In an outrunner motor for small drones, twelve arc magnets, 4 mm long and 8.7 mm in outer radius, must be carried round the stator and their flux led from pole to pole. With heights from the motor's mounting face, the magnets sit from 4.6 to 8.6, and a bell cap with a 17.44 mm spigot, at full size from 9.2 up to its shoulder at 11, is pressed in from the far end and drives the propeller. The assembly turns at up to 48,000 rpm with 20 mN m, rotating mass should be small, and 24,000 are needed a year.

The ring has to be magnetic, so light alloys are out. Free-cutting steel carries the flux and turns quickly from tube, which wastes little metal on so thin a part.

The bore is 17.4: the magnets are bonded to it, and the cap's spigot presses in with 0.04 of interference. With the outside at 18.8 the wall is 0.7. I estimate 1.7 T in it, near saturation, so a thinner wall would leak flux; this is to be tested. Its own spin stresses it little: the wall moves at 45 m/s, and 7,850 × 45² gives 16 MPa.

The ring runs from 4 to 11. That covers the magnets with 0.6 over at the open end and leaves the length the spigot needs. The open end's bore has a small lead-in. Outside and bore are turned in one chucking for balance, and the nickel plating leaves the bore bare for the glue and the press fit.

The part in build123d (millimetres):

```python
"""Rotor ring."""

from build123d import *

RING_D, RING_BORE, RING_FROM, RING_TO, RING_TAPER = 18.8, 17.4, 4, 11, (2, 0.2)
EDGE = 0.2
LEAD_IN = 0.3


def outline(corners):
    """A face through corners (x, y) or (x, y, radius)."""
    area = sum(a[0] * b[1] - a[1] * b[0] for a, b in zip(corners, corners[1:] + corners[:1]))
    corners = corners if area > 0 else corners[::-1]
    face = Face(Wire.make_polygon([c[:2] for c in corners]))
    for x, y, radius in (c for c in corners if len(c) > 2 and c[2]):
        face = face.fillet_2d(radius, [face.vertices().sort_by_distance((x, y, 0))[0]])
    return face


outer, bore = RING_D / 2, RING_BORE / 2
with BuildPart() as flux_ring:
    with BuildSketch(Plane.XZ):
        add(outline([(bore, RING_FROM + LEAD_IN), (bore + EDGE, RING_FROM), (outer - EDGE, RING_FROM), (outer, RING_FROM + EDGE), (outer, RING_TO - RING_TAPER[0]), (outer - RING_TAPER[1], RING_TO),
                     (bore, RING_TO)]))
    revolve(axis=Axis.Z)

result = flux_ring.part
```
